On the flat cheek of a robot's wrist runs an open belt drive that needs protection from coolant, chips and fingers. Take the front pulley's axis as datum; the rear pulley is 125 mm behind it. Both pulleys are 61 mm across their flanges, and a 32 mm tension roller between them reaches 38 mm below their line. Everything stands up to 20 mm off the cheek.

Round the pulleys the cheek has bearing recesses, 90 mm in diameter in front and 83 mm behind, which must be closed in too. A zeroing gauge with a 13 mm hexagon stands 68 mm ahead of the datum and has to stay accessible. The cover comes off for belt work. Annual quantity is 1,200.

The shape follows the drive: two arcs and their tangents, 58 mm in radius in front and 54 mm behind. That surrounds both recesses and still leaves about 2.5 mm to the corners of the gauge's hexagon.

It is an open shell with no undercuts, so a gravity die in A356 pays at this volume and gives a stiff rim that can be faced flat for a seal. Walls are 4 mm with 3° of draft. At 28 mm high, the cover has 24 mm inside, 4 mm more than the drive.

Six M4 screws hold it, one at each end and two on each side, to keep the rim pressed down between them. Each passes through a post cast with the cover and tapered to leave the die. The screw seats are milled at 18 mm, so the heads lie below the outer face. The posts stand outside the pulleys and clear their flanges by more than 8 mm.

CAD program (CadQuery, mm):

```python
"""Right belt cover."""

import math
import cadquery as cq

FOREARM = 820  # from the robot's elbow axis to the front pulley's axis; the rear pulley's is A6_CROSS_X
CLEAR = {3: 3.4, 4: 4.5, 5: 5.5, 6: 6.6, 8: 9, 10: 11, 12: 13.5, 16: 17.5, 20: 22}
A6_CROSS_X = 695
COVER_HIGH, COVER_WALL = 28, 4
SPAN, BIG, SMALL = FOREARM - A6_CROSS_X, 58, 54
SCREWS = [(-171, 0), (50, 0), *[(x, s * y) for x, y in ((-95, 47), (-30, 49)) for s in (-1, 1)]]


def polar(r, angle):
    return r * math.cos(math.radians(angle)), r * math.sin(math.radians(angle))


def cover_outline(inset=0):
    """Two arcs and their tangents; the large end lies round the front pulley's axis, at the origin."""
    lean = 90 + math.degrees(math.asin((BIG - SMALL) / SPAN))
    big, small = BIG - inset, SMALL - inset
    ax, ay = polar(big, lean)
    bx, by = polar(small, lean)
    bx -= SPAN
    return (
        cq.Workplane("XY", origin=(0, 0, -2))
        .moveTo(ax, -ay)
        .threePointArc((big, 0), (ax, ay))
        .lineTo(bx, by)
        .threePointArc((-SPAN - small, 0), (bx, -by))
        .close()
    )


COVER_SEAT = 18

# the room inside, less the screw bosses
boss = cq.Solid.makeCone(6, 7.5, COVER_HIGH + 2, cq.Vector(0, 0, -2))
bosses = cq.Workplane("XY").pushPoints(SCREWS).eachpoint(lambda loc: boss.moved(loc))
room = (
    cover_outline(COVER_WALL)
    .extrude(COVER_HIGH - COVER_WALL + 2, taper=3)
    .faces(">Z").edges().fillet(4)
    .cut(bosses)
)

cover = (
    cover_outline()
    .extrude(COVER_HIGH + 2, taper=3)
    .faces(">Z").edges().fillet(8)
    .cut(room)
)

# rim
rim = (
    cq.Workplane("XY", origin=((BIG - SMALL - SPAN) / 2, 0, -2.5))
    .box(SPAN + BIG + SMALL + 4, 2 * BIG + 4, 2.5, centered=(True, True, False))
)
cover = cover.cut(rim)

# screws and their seats
cover = (
    cover.faces(">Z").workplane(origin=(0, 0, COVER_HIGH))
    .pushPoints(SCREWS)
    .cboreHole(CLEAR[4], 9, COVER_HIGH - COVER_SEAT)
)

result = cover
```
